One hand opens a bedside drawer by this round handle, pulling with up to 200 N and sometimes leaning on it with 100 N. It sits on the flat outer face of a 15 mm drawer front, over a 4.5 mm hole, and an M4 × 25 screw with a 0.8 mm washer comes through from behind and stands 9.2 mm proud of the face. With two drawers to each of 6,000 cabinets a year, 12,000 are needed, in a soft silver finish that stands up to daily handling.

At this number a zinc die casting gives a smooth round shape at once, and satin nickel plating gives the wear surface.

The head is 32 mm across with a 3 mm dome, and the knob stands 24 mm high. The underside is dished, so fingertips catch behind the rim, 18.5 mm off the drawer front. The stem grows from 12 to 12.5 mm towards the head, which is the draft that lets it leave the die.

A 100 N lean at the outer end levers over the stem's edge: 100 × 24 / 6 = 400 N in the screw, or 46 MPa in an M4. The thread is 12 mm deep, so the screw tightens before it bottoms. The cored hole goes on to 19.5 mm, which keeps the metal round and above it under 5 mm thick.

CAD program (CadQuery, mm):

```python
"""Knob."""

import math

import cadquery as cq

KNOB_D, KNOB_H, KNOB_DOME, KNOB_RIM = 32, 24, 3, 2.5
STEM_D, STEM_TOP_D, STEM_H = 12, 12.5, 20.8
M4 = 4
M4_CORE = 3.3
KNOB_THREAD = 12
KNOB_BORE = 19.5


def knob_casting():
    rim_r, rim_z = KNOB_D / 2, KNOB_H - KNOB_DOME - KNOB_RIM / 2
    crown = (rim_r - KNOB_RIM / 2, KNOB_H - KNOB_DOME)
    under = (rim_r - KNOB_RIM / 2, rim_z - KNOB_RIM / 2)
    # the dome is a sphere centred on the knob's axis
    dome_r = (crown[0] ** 2 + KNOB_DOME**2) / (2 * KNOB_DOME)
    dome_x = crown[0] / 2
    dome_mid = (dome_x, KNOB_H - dome_r + math.sqrt(dome_r**2 - dome_x**2))
    return (
        cq.Workplane("XZ")
        .moveTo(0, 0)
        .lineTo(STEM_D / 2, 0)
        .lineTo(STEM_TOP_D / 2, STEM_H)
        .lineTo(*under)
        .threePointArc((rim_r, rim_z), crown)
        .threePointArc(dome_mid, (0, KNOB_H))
        .close()
        .revolve(360, (0, 0, 0), (0, 1, 0))
        .edges("%CIRCLE")
        .filter(lambda e: abs(e.radius() - STEM_TOP_D / 2) < 1e-4)
        .fillet(KNOB_RIM / 2)
    )


result = (
    knob_casting()
    .faces("<Z")
    .workplane(origin=(0, 0, 0))
    .cboreHole(M4_CORE, M4, KNOB_THREAD, KNOB_BORE)
)
```
